A robot waitress needs a head about life size, 120 a year. It stands on the torso's flat neck, 106 mm wide and 111 mm deep, over a fixed steel post 30 mm square that rises 187 mm above the neck. The body under the head is moulded nylon, so the neck may lie up to 10 mm high or low against the post. Taking the post's axis at neck level as zero, three M5 screws come up from the torso, 31 mm to each side and 35 mm behind, and a cable with its plug comes up 30 mm ahead. A board with lit eyes, 116 x 54 mm, is centred 144 mm up, 55 mm ahead on the post. It is fitted from the front, after the head is in place, and a dark visor then covers it. The head carries only the visor, indoors.

The head is a closed, rounded hollow body that bears almost no load. Rotomoulded PA6 with a 3 mm wall gives it in one piece, with no joint in the face. It is then painted.

It is 248 mm tall, 200 mm wide and about 233 mm deep, which leaves about 58 mm inside over the post. A shallow groove across the chin makes the mouth; a round cutter-like shape in the mould is all it takes.

The eye window is 124 x 80 mm, which leaves the board 4 mm at each end and 13 mm above and below. A window 60 mm high would leave only 3 mm above and below. That is too little where the neck may lie 10 mm off: the window's edge could catch the board by 7 mm. So the window is 80 mm high, which is 54 + 2 x 10 + 2 x 3. The visor reaches 46 mm below the window's middle, so it still hides the edge, by 6 mm.

The neck's floor stays closed but for a 32 mm square hole, which slides on the post with 1 mm on each side, a 16 mm hole for the plug, and three 7.5 mm holes for M5 rivet nuts, because nylon 3 mm thick holds no thread.

The model, in build123d:

```python
"""Head, in the robot's coordinates: the post's axis is at x = 100, the neck at z = 1352, and the face looks toward -x."""

import functools
import math
from build123d import *

UP = (0, 0, 1)
RIVET_NUT = {4: (6.2, 11, 1, 11, 4.5), 5: (7.5, 12.7, 1, 13, 5.5)}  # slotted, for plastics: hole, head, its height, length when set, thread


def polar(radius, angle, x=0, y=0):
    return x + radius * math.cos(math.radians(angle)), y + radius * math.sin(math.radians(angle))


HEXAGON_L = 40  # length of the standoffs that hold the eye board ahead of the post
WIDTH = 500
WALL = 3
NECK_Z = 1352
SPINE_X = 100
HEAD = ((NECK_Z, 54, 161, 50, 106, 2, 2), (1366, 50, 160, 50, 106, 2, 2), (1382, 39, 167, 56, 108, 2, 2), (1408, 14, 193, 73, 118, 2, 2), (1432, -4, 210, 87, 130, 2.1, 2),
        (1455, -10, 219, 96, 135, 2.2, 2), (1484, -7, 223, 100, 135, 2.3, 2), (1527, 0, 216, 95, 135, 2.3, 2), (1554, 9, 202, 83, 132, 2.3, 2), (1573, 28, 184, 67, 124, 2.2, 2),
        (1591, 61, 154, 40, 114, 2, 2), (1598, 86, 131, 19, 109, 2, 2), (1600, 104, 113, 4, 108, 2, 2))
LEAD_HOLE = 16
FACE_W, FACE_H, FACE_R = 124, 80, 8  # window behind the visor; the eye board passes it even where the neck lies 10 high or low
MOUTH_X, MOUTH_Z, MOUTH_R = -2, 1415, 10
SPINE = 30
SPINE_R = 4
SPINE_HOLE = 32
EYE_X = SPINE_X - SPINE / 2 - HEXAGON_L
EYE_Z = 1496
NECK_SCREWS, NECK_LEAD = [(0, -31), (0, 31), (35, 0)], (-30, 0)


def at(x, y, z, way=UP):
    """A place whose z points that way."""
    return Location(Plane((x, y, z), x_dir=(0, 1, 0) if way[0] else (1, 0, 0), z_dir=way))


def holes(d, places, depth=None):
    """Drills through all at places (x, y), or so deep to either side of each location."""
    with Locations(*places):
        Cylinder(d / 2, 2 * (depth or 2000), mode=Mode.SUBTRACT)


def even(rows, count):
    """Rows at even steps, on curves that pass through the given ones and never overshoot them."""
    steps = [math.hypot(b[0] - a[0], max(abs(v - u) for u, v in zip(a[1:4], b[1:4]))) for a, b in zip(rows, rows[1:])]
    rates = [[(v - u) / h for u, v in zip(a, b)] for a, b, h in zip(rows, rows[1:], steps)]
    slopes = [rates[0], *([2 * p * q / (p + q) if p * q > 0 else 0 for p, q in zip(a, b)] for a, b in zip(rates, rates[1:])), rates[-1]]
    out = []
    for i in range(count):
        s, k = i * sum(steps) / (count - 1), 0
        while k < len(steps) - 1 and s > steps[k]:
            s, k = s - steps[k], k + 1
        t, h = s / steps[k], steps[k]
        out.append([(1 + 2 * t) * (1 - t) ** 2 * a + t * (1 - t) ** 2 * h * p + t * t * (3 - 2 * t) * b + t * t * (t - 1) * h * q
                    for a, b, p, q in zip(rows[k], rows[k + 1], slopes[k], slopes[k + 1])])
    return out


def section(z, front, back, half, mid, n_front, n_back, count=28):
    """Points round one row: n = 2 is an ellipse, 3 is full."""
    points = []
    for k in range(count):
        c, s = polar(1, 360 * (k + 3.5) / count)
        depth, n = (back - mid, n_back) if c > 0 else (mid - front, n_front)
        reach = (abs(c) ** n + abs(s) ** n) ** (-1 / n)
        points.append(Vector(mid + depth * reach * c, half * reach * s, z))
    return points


@functools.cache
def body(rows, wall=0, count=30):
    """A smooth upright solid through the rows, or the room that lies one wall inside it."""
    rings = [section(*row) for row in even(rows, count)]
    if wall:
        rings = [[p - (points[(k + 1) % len(points)] - points[k - 1]).cross(rings[min(i + 1, count - 1)][k] - rings[max(i - 1, 0)][k]).normalized() * wall
                  for k, p in enumerate(points)] for i, points in enumerate(rings)]
        for end in (0, -1):
            level = sum(p.Z for p in rings[end]) / len(rings[end])
            rings[end] = [Vector(p.X, p.Y, level) for p in rings[end]]
    return Solid.make_loft([Wire([Edge.make_spline(points, periodic=True, parameters=list(range(len(points) + 1)))]) for points in rings])


def between(low, high, front=-1000):
    """All that lies between two heights, behind front."""
    return Solid.make_box(2000, 2000, high - low, Plane((front, -1000, low)))


def spine_hole():
    return Pos(SPINE_X, 0, NECK_Z) * RectangleRounded(SPINE_HOLE, SPINE_HOLE, SPINE_R)


def head_form(wall=0):
    form = body(HEAD, wall) - at(MOUTH_X, -WIDTH / 2, MOUTH_Z, (0, 1, 0)) * Solid.make_cylinder(MOUTH_R + wall, WIDTH)
    return form & between(NECK_Z + wall, 2000) if wall else form


def face_window():
    return Plane.YZ * Pos(0, EYE_Z) * RectangleRounded(FACE_W, FACE_H, FACE_R)


window, neck = face_window(), spine_hole()
with BuildPart() as head:
    add(head_form())
    add(head_form(WALL), mode=Mode.SUBTRACT)
    extrude(window, amount=EYE_X, both=True, mode=Mode.SUBTRACT)
    extrude(neck, amount=2 * WALL, both=True, mode=Mode.SUBTRACT)
    holes(RIVET_NUT[5][0], [(SPINE_X + x, y, NECK_Z) for x, y in NECK_SCREWS], 2 * WALL)
    holes(LEAD_HOLE, [(SPINE_X + NECK_LEAD[0], 0, NECK_Z)], 2 * WALL)

result = head.part
```
